Please design the eye for one end of a robot's levelling rod. Two go into each arm, 1,200 a year.

The eye's centre is the datum. The rod is a 24 mm tube with an M24 × 1.5 outside thread, 60 mm long; it ends 41 mm from the centre. Turning the tube sets the rod's length. A lock nut, 36 across flats, tightens against the eye's end at 66 mm.

Two sealed bearings, 15 × 32 × 9, sit side by side on the middle plane and must be held axially. The lug beside the eye, round and up to 28 mm in radius, stands 13 mm from that plane, as does a smaller collar on the other side.

The rod carries about 6 kN in a fault. On one of the two, the eye's round outside, 26 mm from the centre, then meets a polyurethane buffer with about 3.5 kN. It works in a dusty room.

A ball on a shank can be turned from one bar, and two flats then make the eye. I use C45 with paint, since the loads are modest.

The ball is 52 mm across, which gives the round face for the buffer and leaves 10 mm round the 32 mm bearing seat on the middle plane, falling to 7 mm at the circlip's groove. The flats are 24 mm apart, so the eye clears lug and collar by 1 mm each side. They end 31 mm from the centre, so the thicker shank clears the lug's edge by 3 mm. The seat ends at a 28 mm shoulder, and a circlip in a 33.7 mm groove holds the bearings against it.

The shank is 32 mm across and ends square at 66 mm for the lock nut. Its M24 × 1.5 thread is 28 mm deep, 3 mm more than the tube's 25 mm of engagement. Round the thread, 6 kN over π/4 × (32² - 24²) = 352 mm² gives 17 MPa.

CAD program (CadQuery, mm):

```python
"""Rod end."""

import cadquery as cq

LEAD_IN = 0.5

ROD_BEARING = (15, 32, 9)  # 6002
CLIP_GROOVE, CLIP_T = 33.7, 1.2
ROD_D = 24
ROD_START = 41
ROD_PITCHES = (1.5, 2)  # one turn of a rod between its ends sets its length by 0.5
EYE_D, EYE_W, SHANK_D, SHANK_END, EYE_FLAT = 52, 24, 32, 66, 31

pitch = ROD_PITCHES[0]

# Ball and shank
shank = cq.Workplane("XY").circle(SHANK_D / 2).extrude(SHANK_END).faces(">Z").chamfer(1)
end = cq.Workplane("XY").sphere(EYE_D / 2).union(shank)

# Flats of the eye
flats = (
    cq.Workplane("XY", origin=(0, 0, EYE_FLAT - EYE_D))
    .pushPoints([(0, side * (EYE_W + EYE_D) / 2) for side in (1, -1)])
    .box(2 * EYE_D, EYE_D, 2 * EYE_D)
)
end = end.cut(flats)

# Stepped bearing seat, each step with a lead-in
face, shoulder = EYE_W / 2, -ROD_BEARING[2]
seat_r = ROD_BEARING[1] / 2
bore_r = seat_r - 2
seat = (
    cq.Workplane("XY")
    .polyline([
        (0, face),
        (seat_r + LEAD_IN, face),
        (seat_r, face - LEAD_IN),
        (seat_r, shoulder),
        (bore_r + LEAD_IN, shoulder),
        (bore_r, shoulder - LEAD_IN),
        (bore_r, -face),
        (0, -face),
    ])
    .close()
    .revolve(360, (0, 0), (0, 1))
)
end = end.cut(seat)

# Circlip groove
groove = (
    cq.Workplane("XZ", origin=(0, ROD_BEARING[2], 0))
    .circle(CLIP_GROOVE / 2)
    .extrude(-(CLIP_T + 0.1))
)
end = end.cut(groove)

# Thread for the rod, with its core drilled deeper
thread_depth = SHANK_END - ROD_START + 3
mouth = cq.Workplane("XY", origin=(0, 0, SHANK_END))
thread = mouth.circle(ROD_D / 2).extrude(-thread_depth)
core = mouth.circle((ROD_D - pitch) / 2).extrude(-(thread_depth + 3 * pitch))
end = end.cut(thread).cut(core)

result = end
```
